A robot's wrist is driven by shafts that run one inside another along the forearm. This is the middle one. Distances run from its rear end.

- Rear gear: 20 mm bore, 0 to 19 mm. Front bevel gear: 20 mm bore, key centred at 948 mm; the shaft must end at 958 mm.
- Both gears use keys 4 × 4 × 12 mm that stand 2.2 mm out. The rear one is centred at 10 mm.
- Needle rollers run directly on it at 25 to 35 and 410 to 420 mm; a ball bearing sits at 918 to 925 mm. Seal lips run beside them.
- Inside turns a 12 mm shaft, steadied by two bushes, 13.8 mm across and 15 mm long, centred at 339 and 707 mm and bonded in place.
- Each end holds a 12 × 16 × 3 mm seal.
- Torque 7.5 N m peak, 2,900 rpm. A 40:1 reducer follows.
- 30 a year.

Needles and seal lips run on the surface itself, so it must be hard and ground. Hardened and ground 20 mm tube comes that way, and the shaft is simply cut to 958 mm. Its 14 mm bore clears the inner shaft and takes the bushes.

At 7.5 N m the tube twists 7.4 mrad between its keys, which the reducer cuts to 0.18 mrad. Over the longest span, 498 mm between bearings, it whips only at about 9,000 rpm, even with the inner shaft's weight.

The wall is just 3 mm, so the keyways are 1.8 mm deep and leave 1.2 mm below them. The seal seats in the ends are drilled, then ground to 16 mm, 3 mm deep, and stop short of the keyways. Two 2 mm holes through the wall let bonding compound in to the bushes.

CAD program (FreeCAD, mm):

```python
"""A5 shaft. It lies along z with its rear end at z = -184, so the brief's distances are z + 184."""

import FreeCAD as App
import Part
from FreeCAD import Vector

X, Y, Z = Vector(1, 0, 0), Vector(0, 1, 0), Vector(0, 0, 1)
PRESS = 0.012  # comes off the diameter of each seat in a tube's end, for a press fit
KEYS = {20: (4, 2.2)}
WRIST_KEY = (4, 12)
SHAFT_CHAMFER = 0.5
SLIM12 = (12, 16, 3)
SHAFT5 = (20, 14)
BUSH_FEED = 2
SEAT_STOCK, SEAT_RUN_OUT, DRILL_CONE = 0.5, 0.5, 0.3  # the seats in the tubes' ends are drilled undersize, then ground
SHAFT_SPANS = {5: (-184, 774), 6: (-212, 890)}
BUSH_STEP = (SHAFT_SPANS[6][1] - SHAFT_SPANS[6][0]) / 3
BUSH_MID = sum(SHAFT_SPANS[6]) / 2
BUSH_XS = [BUSH_MID - BUSH_STEP / 2, BUSH_MID + BUSH_STEP / 2]


def keyway(d, z):
    """A round-ended keyway on +x of a wrist shaft."""
    width, length = WRIST_KEY
    x = d / 2 + KEYS[d][1] - width
    w, s = width / 2, (length - width) / 2
    p1, p2 = Vector(x, -w, z - s), Vector(x, -w, z + s)
    p3, p4 = Vector(x, w, z + s), Vector(x, w, z - s)
    outline = Part.Wire([
        Part.LineSegment(p1, p2).toShape(),
        Part.Arc(p2, Vector(x, 0, z + s + w), p3).toShape(),
        Part.LineSegment(p3, p4).toShape(),
        Part.Arc(p4, Vector(x, 0, z - s - w), p1).toShape(),
    ])
    return Part.Face(outline).extrude(X * width)


size = SHAFT5
keys = (-174, 764)  # under the wheel, and under the mitre gear

(a, b), r, hole, c = SHAFT_SPANS[5], size[0] / 2, size[1] / 2, SHAFT_CHAMFER

# The A5 shaft has a seal in each end: (radius, depth) from the end face to the bore
d, depth = SLIM12[1] - PRESS, SLIM12[2]
drill, floor = SLIM12[1] - SEAT_STOCK, depth + SEAT_RUN_OUT
seat = [(d / 2, 0), (d / 2, depth), (drill / 2, depth), (drill / 2, floor),
        (hole, floor + DRILL_CONE * (drill - 2 * hole))]

outline = [(r - c, a), (r, a + c), (r, b - c), (r - c, b)]
outline += [(x, b - t) for x, t in seat]
outline += [(x, a + t) for x, t in reversed(seat)]
points = [Vector(x, 0, z) for x, z in outline]
shaft = Part.Face(Part.makePolygon(points + points[:1])).revolve(Vector(0, 0, 0), Z, 360)

for z in keys:
    shaft = shaft.cut(keyway(size[0], z))
for z in BUSH_XS:
    shaft = shaft.cut(Part.makeCylinder(BUSH_FEED / 2, r, Vector(r, 0, z), -X))

result = shaft
Part.show(result)
```
